At its charging station a vehicle backs against two sprung shoes, and each shoe must meet one of these parts and pass 20 A at 48 V. A shoe is 60 mm wide and 10 mm high, and may land 25 mm to either side and 4 mm high or low. The part lies in an insulating block, in a pocket cut to its outline and 3 mm deep; the other pole's centre is 36 mm away. From the middle of the part, copper posts support it from behind at 50 mm to each side, and an M5 countersunk screw runs through each post. The shoes wipe over the screws' places. Need: 400 a year.

The shoe with its errors covers 60 + 50 = 110 mm by 10 + 8 = 18 mm. A flat bar of 140 x 20 mm takes that in and leaves 16 mm to the other pole.

Copper stays bare, as the surface itself is the contact. The bar is laser cut, drilled, countersunk and tumbled, which takes the burr off the edges that the shoe runs over. The corners have a 7 mm radius.

At 4 mm thick it stands 1 mm proud of the block, so the shoe touches copper and not the insulation. The thickness also holds the countersinks, which are 11.2 mm wide and under 3 mm deep: the screw heads end flush and the shoe slides across them. Current is no issue, as 20 A through 80 mm² is 0.25 A/mm².

The part in build123d (millimetres):

```python
"""Charging contact."""

from build123d import *

CONTACT_L = 140
CONTACT_W = 20
CONTACT_T = 4
CONTACT_SCREW_Y = (-50, 50)
CLEAR = {3: 3.4, 4: 4.5, 5: 5.5, 6: 6.6, 8: 9, 10: 11}  # ISO 273 medium
SUNK_HEAD = 2.24  # ISO 10642, in thread diameters

with BuildPart() as contact:
    with BuildSketch():
        RectangleRounded(CONTACT_L, CONTACT_W, 7)
    extrude(amount=CONTACT_T)
    with Locations(*[(y, 0, CONTACT_T) for y in CONTACT_SCREW_Y]):
        CounterSinkHole(CLEAR[5] / 2, SUNK_HEAD * 5 / 2, counter_sink_angle=90)

result = contact.part
```
